- Brings the light of two status lamps from a circuit board to the top of a robot's housing.
- Datum: the board's upper face. The lamps are 7 mm apart along x and need 1.5 mm of height.
- Above each lamp the housing has a 2 mm hole. Its outer face is 13.5 mm above the datum at one hole and 12.3 mm at the other.
- Inside, a flat pad of the housing, 12.3 x 4.5 mm round both holes, ends 8.9 mm above the datum.
- The board is screwed to the housing after this part is in place.
- The lamps should be hard to see when off.
- 60,000 a year; no load apart from handling.

Board and housing already close on this part from both sides, so it can be trapped between them without screws or glue. Both light pipes are one moulding in smoked polycarbonate, which looks dark until a lamp is lit.

A bridge of 11 x 10 x 1.5 mm lies against the housing's pad. Two legs, 7 mm apart across the line of the lamps, stand on the board and fill the 8.9 mm between the two faces. The pipes end 1.6 mm above the board, so the lamps carry nothing.

Above the bridge the pipes are 1.8 mm at their tips and enter the 2 mm holes freely. Their lengths differ, about 3.9 and 2.7 mm, so that each ends 0.7 mm below the sloping surface. Pipes and legs are drafted away from the bridge, and the mould opens in a straight line.

The model, in CadQuery:

```python
"""Light guide. Two light pipes on a bridge that stands on the circuit board; the origin is midway between the pipes, on the bridge's top, 8.9 above the board's upper face."""

import math
import cadquery as cq

DRAFT = 0.7
HALF_L = 137.5
TOP, SLOPE, CREST = 84.5, 10.3, 20  # two slopes that meet in a round crest at the robot's middle, x = 0
CAMBER_Y, CAMBER_WAIST, CAMBER_END = 60, 8.8, 1.5  # the top's fall across the body
LAMPS_X, LAMP_D, GUIDE_SEAT = (-97, -104), 2, 65.5
BOARD_T = 1.6
RECEIVER_Z = 55


def tan(degrees):
    return math.tan(math.radians(degrees))


def post(x, y, d, root, tip):
    """A drafted round boss or core pin, d across at its tip."""
    height = abs(tip - root)
    return cq.Solid.makeCone(d / 2 + height * tan(DRAFT), d / 2, height, cq.Vector(x, y, root), cq.Vector(0, 0, tip - root))


def top(x, y=0):
    camber = CAMBER_END + (CAMBER_WAIST - CAMBER_END) * math.cos(math.pi / 2 * x / HALF_L) ** 2
    return TOP - tan(SLOPE) * (math.hypot(x, CREST) - CREST) - camber * (y / CAMBER_Y) ** 2


middle, legs = sum(LAMPS_X) / 2, RECEIVER_Z + BOARD_T - GUIDE_SEAT
guide = cq.Workplane("XY").rect(11, 10).extrude(-1.5).edges("|Z").fillet(1.5)
for x in LAMPS_X:
    guide = guide.union(cq.Workplane(obj=post(x - middle, 0, LAMP_D - 0.2, 0, top(x) - 0.7 - GUIDE_SEAT)))
    guide = guide.union(cq.Workplane(obj=post(x - middle, 0, LAMP_D, -1, legs + 1.6)))
for y in (-3.5, 3.5):
    guide = guide.union(cq.Workplane(obj=post(0, y, 2, -1, legs)))

result = guide
```
